In the exhaust valve of a vane pump, a spring-steel reed 18 mm wide and 0.4 mm thick is flung open 140 times a second, and this part must limit its lift without choking the gas, which needs at least 80 mm² round the rim of a 13 mm outlet. Taking the line through the reed's two 4.5 mm fixing holes, 9 mm apart, as datum, the outlet is centred 34 mm ahead and the reed's tip lies at 43 mm. Both parts sit in an oil-filled chest 24 mm wide and 10 mm deep, which ends 9 mm behind the datum and 59 mm ahead, at about 80 °C; the yearly need is 3,000.

The stop is a strip as wide as the reed, bent up by 5° at 8 mm from the hole line. Over the outlet's centre the reed can then rise 2.26 mm, which opens π × 13 × 2.26 = 92 mm², above the 80 mm² asked for.

The same lift sets the reed's bending stress: 3 × 190,000 × 0.4 × 2.26 / (2 × 26²) is about 380 MPa at the bend. A steeper stop would pass more gas but raise that stress at every stroke. Fatigue life is still to be tested.

The strip reaches 42 mm, so it backs the reed almost to its tip. At 1.5 mm thick it is (1.5 / 0.4)³, or about 53 times, as stiff as the reed and hardly yields when struck.

It doesn't have to spring, so mild steel DC01 will do, and the oil keeps rust off. The blank is laser cut and bent once. The holes end almost 6 mm before the bend, so they stay round.

The model, in FreeCAD:

```python
"""Reed stop."""

import math

import FreeCAD as App
import Part
from FreeCAD import Vector

CLEAR = {4: 4.5, 5: 5.5, 6: 6.6}
REED_W = 18
REED_L = 34
REED_ROOT = 6
REED_LIFT = 5
REED_SCREWS = [(-4.5, 0), (4.5, 0)]
STOP_T, STOP_BEND, STOP_RADIUS = 1.5, 8, 3


def bend_point(radius, angle):
    """Point of the side profile on the bend, angle in degrees from its start."""
    a = math.radians(angle)
    return Vector(
        -REED_W / 2,
        STOP_BEND + radius * math.sin(a),
        STOP_T + STOP_RADIUS - radius * math.cos(a),
    )


# Side profile: flat root, bend and lifted arm
lift = math.radians(REED_LIFT)
arm = Vector(0, math.cos(lift), math.sin(lift)) * REED_L
root_bottom = Vector(-REED_W / 2, -REED_ROOT, 0)
root_top = Vector(-REED_W / 2, -REED_ROOT, STOP_T)
outer = [bend_point(STOP_RADIUS + STOP_T, a) for a in (0, REED_LIFT / 2, REED_LIFT)]
inner = [bend_point(STOP_RADIUS, a) for a in (0, REED_LIFT / 2, REED_LIFT)]
tip_bottom = outer[2] + arm
tip_top = inner[2] + arm

profile = Part.Wire([
    Part.LineSegment(root_bottom, outer[0]).toShape(),
    Part.Arc(outer[0], outer[1], outer[2]).toShape(),
    Part.LineSegment(outer[2], tip_bottom).toShape(),
    Part.LineSegment(tip_bottom, tip_top).toShape(),
    Part.LineSegment(tip_top, inner[2]).toShape(),
    Part.Arc(inner[2], inner[1], inner[0]).toShape(),
    Part.LineSegment(inner[0], root_top).toShape(),
    Part.LineSegment(root_top, root_bottom).toShape(),
])
stop = Part.Face(profile).extrude(Vector(REED_W, 0, 0))

for x, y in REED_SCREWS:
    stop = stop.cut(Part.makeCylinder(CLEAR[4] / 2, STOP_T + 2, Vector(x, y, -1)))

result = stop
Part.show(result)
```
